A stage prop worn on the forearm hangs from an upright front plate. This piece ties the plate's lower end to the arm. Ten are needed a year, for dry indoor and evening use.

Datum: middle of the front edge, top face; Y runs back toward the arm.

- The gloved forearm is an oval with flat front and back and round ends, 64 mm wide and 52 mm deep. Its front lies at Y 59. It must enter from behind.
- The 15 mm front plate butts on the front edge. Two 4 × 35 wood screws come through it at X ±26.5, 6 mm below the top face.
- A post stands on the top face, centred at Y 52. One 3 mm countersunk wood screw enters it from below at X −3.
- A tape on each side, glued and stapled to the shelf's side edge from Y 44 back, closes round the arm. Together they pull back with up to 120 N against the plate.
- Room: 75 mm wide, 90 mm deep, 14 mm high.

The shelf is a flat board with one shaped hollow, so I rout it from pine, which also takes the glue, screws and staples.

It is 12 mm thick. A 4 mm screw in the middle of the front edge then has 4 mm of wood above and below. The pilots are 2.5 mm and run 21 mm deep, 1 mm more than the screw reaches past the plate. Each screw carries 60 N of the pull, with glue to help.

The hollow follows the forearm's oval. The board ends at Y 82, 3 mm short of the oval's widest line, so the opening is widest at its mouth and the arm goes straight in. At 70 mm wide, this leaves horns only about 3 mm thick at their ends. That keeps the shelf slim beside the arm, but they are its weak spot if it is dropped. The grain must run from front to back, along the horns; with the grain across them, a sideways push of the arm could snap them off. The plate screws then sit in end grain, where 20 mm of a 4 mm screw still holds well over 60 N.

The post screw gets a 3.2 mm hole, countersunk from below.

The part in FreeCAD (millimetres):

```python
"""Lower shelf."""

import math
import FreeCAD as App
import Part
from FreeCAD import Vector

PLATE_T = 15
SHELF_T = 12
ARM_FRONT = 74  # from the front plate's face to the forearm
SHELF_WIDTH, SHELF_DEPTH = 70, 82
ARM_W, ARM_D = 64, 52
POST_D = 14
POST_Y = ARM_FRONT - POST_D / 2
PLATE_SCREW_LENGTH, PLATE_SCREW_PILOT, PLATE_SCREW_X = 35, 2.5, 26.5
POST_SCREW_D, POST_SCREW_CLEAR = 3, 3.2
POST_SCREW_X = 3  # so far off the middle, so that its point passes that of the screw from the post's other end


def drill(shape, at, along, d, depth, mouth=0):
    """Drills into the shape; each hole ends in the point of a 118 degree drill."""
    # depth: of the full diameter; mouth: its countersink
    r = d / 2
    bore = Part.makeCylinder(r, depth + 2, at - along * 2, along)
    point = Part.makeCone(r, 0, r / math.tan(math.radians(59)), at + along * depth, along)
    shape = shape.cut(bore.fuse(point))
    if mouth:
        shape = shape.cut(Part.makeCone(mouth / 2 + 1.5, r / 2, (mouth - r) / 2 + 1.5, at - along * 1.5, along))
    return shape


UP = Vector(0, 0, 1)
BACK = Vector(0, 1, 0)


def arm_hollow():
    """The hollow for the forearm."""
    r = ARM_D / 2
    x = ARM_W / 2 - r
    front = ARM_FRONT - PLATE_T
    middle, back = front + r, front + ARM_D
    z = -SHELF_T
    outline = Part.Wire([
        Part.LineSegment(Vector(-x, front, z), Vector(x, front, z)).toShape(),
        Part.Arc(Vector(x, front, z), Vector(x + r, middle, z), Vector(x, back, z)).toShape(),
        Part.LineSegment(Vector(x, back, z), Vector(-x, back, z)).toShape(),
        Part.Arc(Vector(-x, back, z), Vector(-x - r, middle, z), Vector(-x, front, z)).toShape(),
    ])
    return Part.Face(outline).extrude(UP * SHELF_T)


part = Part.makeBox(SHELF_WIDTH, SHELF_DEPTH, SHELF_T, Vector(-SHELF_WIDTH / 2, 0, -SHELF_T))
part = part.cut(arm_hollow())

part = drill(part, Vector(-POST_SCREW_X, POST_Y - PLATE_T, -SHELF_T), UP,
             POST_SCREW_CLEAR, SHELF_T, 2 * POST_SCREW_D + 0.2)
for side in (-1, 1):
    part = drill(part, Vector(side * PLATE_SCREW_X, 0, -SHELF_T / 2), BACK,
                 PLATE_SCREW_PILOT, PLATE_SCREW_LENGTH - PLATE_T + 1)

result = part.removeSplitter()
Part.show(result)
```
